Every hydraulic cylinder on our arm ends in a pivot eye at both ends, and a short coupling bar uses two more. That's ten a machine, 600 a year, all to one drawing.

Datum is the pin's axis. A bronze bush, 36 outside and 69 long, is pressed in. The narrowest fork it works in is 70 wide. The piece behind it butts on square to the pull, 24 from the axis: a round rod of 30 bevelled for welding (S355, but 42CrMo4 in the lift cylinder, which takes the worst pull), a round cylinder end of 44, or a flat bar 25 × 60 with its long side along the pin.

The worst pull is 55 kN, repeated at every lift, with shocks from a breaker. It works outdoors and is greased through the pin.

Ten alike on each machine make it worth keeping this to a ring with one flat. It is turned from S355 tube, which leaves little to bore out and welds well to the S355 rods, cylinder ends and bar. The lift cylinder's rod of 42CrMo4 hardens and can crack beside a cold weld, so that joint is preheated to about 250 °C, welded with low-hydrogen filler and cooled slowly.

The length is 69 mm, matching the bush and leaving 0.5 mm each side in the tightest fork. The outside is 56 mm, so 10 mm of wall stands beside the bush. Under 55 kN the two walls carry 55,000 / (2 × 10 × 69) = 40 MPa, low enough to leave room for bending and shocks.

The flat is milled 24 mm from the axis. There it is 28.8 mm wide, enough for the 25 mm bar, and 6 mm of wall remains under the bush.

Welding shrinks the ring, so the 36 mm seat is bored afterwards. Chamfers of 1 mm at both ends lead the bush in.

CAD program (CadQuery, mm):

```python
"""Eye."""

import cadquery as cq

LEAD_IN = 1
SMALL_BUSH = (36, 69)
EYE_D = 56
EYE_FLAT = 24

eye = (
    cq.Workplane("XY")
    .circle(EYE_D / 2)
    .circle(SMALL_BUSH[0] / 2)
    .extrude(SMALL_BUSH[1])
    .faces("|Z")
    .edges()
    .chamfer(LEAD_IN)
)

flat = (
    cq.Workplane("XY")
    .box(EYE_D, EYE_D, SMALL_BUSH[1], centered=(False, True, False))
    .translate((EYE_FLAT, 0, 0))
)

result = eye.cut(flat)
```
